Inside a car door latch, a key-turned knob has to shift a small stud sideways and keep it there. This part joins the two. Heights are from the underside of the lower bearing, angles counter-clockwise about the bearings' axis.

- Bearings: two holes in thin shelves, 8.6 mm at 0 to 2.2 mm and 9.05 mm at 20 to 22.2 mm.
- Stud: 4 mm, from 33.5 mm upward. It must be led along a line that swings from 120° to 88°, and slides on that line between 10.3 and 29.4 mm from the axis.
- Free height there: 33.3 to 37.8 mm.
- Knob: rests at 44 mm; its 5.6 mm square reaches 7 mm down.
- Detent: a sprung vee at 35 mm height holds a round 4 mm nose, 12 mm out, at 29° or -3°, with about 85 Nmm.
- Stops: the housing halts the arm at 120° and at 88°. It meets the arm's flank 4.3 mm from the stud's line, about 14 mm out; the vee presses the arm against it.
- Damp, -40 to +80 °C; 200,000 a year.

Loads are light and the shape is complex, so one acetal moulding does it all. Acetal also slides well on the steel stud and the detent spring.

The arm is 3 mm thick and 8.6 mm wide, so that its flanks meet the stops at 120° and 88°. Its slot is 4.2 mm wide, with end centres 9.8 and 31.5 mm out, and covers the stud's whole path. The slot's outer end is closed, which ties its two 2.2 mm sides together. A second, short arm ends in the 4 mm nose for the detent.

Below the arm a shaft runs 33.5 mm down through both bearings. It starts at 9 mm and narrows by 0.6° a side, which lets it leave the mould; the bearing holes follow the taper with about 0.3 mm of play. A 4.6 mm core makes it hollow, so that it does not sink.

Above the arm an 11 mm boss carries the knob. Its square socket is 5.85 mm across at the mouth and 7.5 mm deep, so the knob seats on the boss and not on the socket's floor. The draft narrows the socket to 5.70 mm at the square's tip, which leaves 0.1 mm of play there. With a 5.75 mm mouth there would be none, and the knob might wedge before it seats.

The model, in FreeCAD:

```python
"""Child lock lever.

z = 0 is the arm's underside, 33.5 mm above the underside of the lower bearing.
FORK_Z, KNOB_Z and SHAFT_FOOT are heights in the latch, where that bearing's underside is at 24.5.
"""

from math import radians, tan
import FreeCAD as App
import Part
from FreeCAD import Vector

DRAFT = 0.6
PIN_HOLE = 4.2
FORK_Z = 58
PLASTIC_T = 3
KNOB_Z = 68.5
SHAFT_D = 9
SHAFT_FOOT = 24.5
KNOB_SQUARE = (5.6, 7)
FORK, FORK_W, THROW, NOSE_R, NOSE_D, CHILD_NOSE = (31.5, 120), 8.6, 32, 12, 4, 13

Z_AXIS = Vector(0, 0, 1)


def bar(r0, r1, angle, width):
    """A plate-thick slot along a ray from the shaft axis, its end centres at r0 and r1."""
    w = width / 2
    a, b = Vector(r0, -w, 0), Vector(r1, -w, 0)
    c, d = Vector(r1, w, 0), Vector(r0, w, 0)
    outline = Part.Wire([
        Part.LineSegment(a, b).toShape(),
        Part.Arc(b, Vector(r1 + w, 0, 0), c).toShape(),
        Part.LineSegment(c, d).toShape(),
        Part.Arc(d, Vector(r0 - w, 0, 0), a).toShape(),
    ])
    slot = Part.Face(outline).extrude(Vector(0, 0, PLASTIC_T))
    slot.rotate(Vector(0, 0, 0), Z_AXIS, angle)
    return slot


def square(across, radius, z):
    """The outline of a square with rounded corners at height z."""
    half = across / 2
    c = half - radius
    edges = []
    for angle in (0, 90, 180, 270):
        side = Part.makeLine(Vector(half, -c, z), Vector(half, c, z))
        corner = Part.makeCircle(radius, Vector(c, c, z), Z_AXIS, 0, 90)
        for edge in (side, corner):
            edge.rotate(Vector(0, 0, 0), Z_AXIS, angle)
            edges.append(edge)
    return Part.Wire(edges)


def drafted(radius, z0, z1):
    """A round on the shaft axis that narrows by the draft from z0 to z1."""
    length = abs(z1 - z0)
    return Part.makeCone(
        radius,
        radius - length * tan(radians(DRAFT)),
        length,
        Vector(0, 0, z0),
        Vector(0, 0, z1 - z0),
    )


top = KNOB_Z - FORK_Z

plate = (
    Part.makeCylinder((SHAFT_D + 2) / 2, PLASTIC_T)
    .fuse(bar(0, *FORK, FORK_W))
    .fuse(bar(0, NOSE_R, CHILD_NOSE + THROW / 2, NOSE_D))
    .cut(bar(9.8, *FORK, PIN_HOLE))
    .removeSplitter()
)

shaft = drafted(SHAFT_D / 2, 0, SHAFT_FOOT - FORK_Z)
boss = drafted((SHAFT_D + 2) / 2, PLASTIC_T, top)
bore = drafted(4.6 / 2, SHAFT_FOOT - FORK_Z, 1)

socket_w = KNOB_SQUARE[0] + 0.25  # the draft leaves 0.1 of this play at the square's tip
socket_depth = KNOB_SQUARE[1] + 0.5
inset = socket_depth * tan(radians(DRAFT))
socket = Part.makeLoft(
    [
        square(socket_w, 0.6, top),
        square(socket_w - 2 * inset, 0.6 - inset, top - socket_depth),
    ],
    True,
    True,
)

result = plate.fuse(shaft).fuse(boss).cut(bore).cut(socket).removeSplitter()
Part.show(result)
```
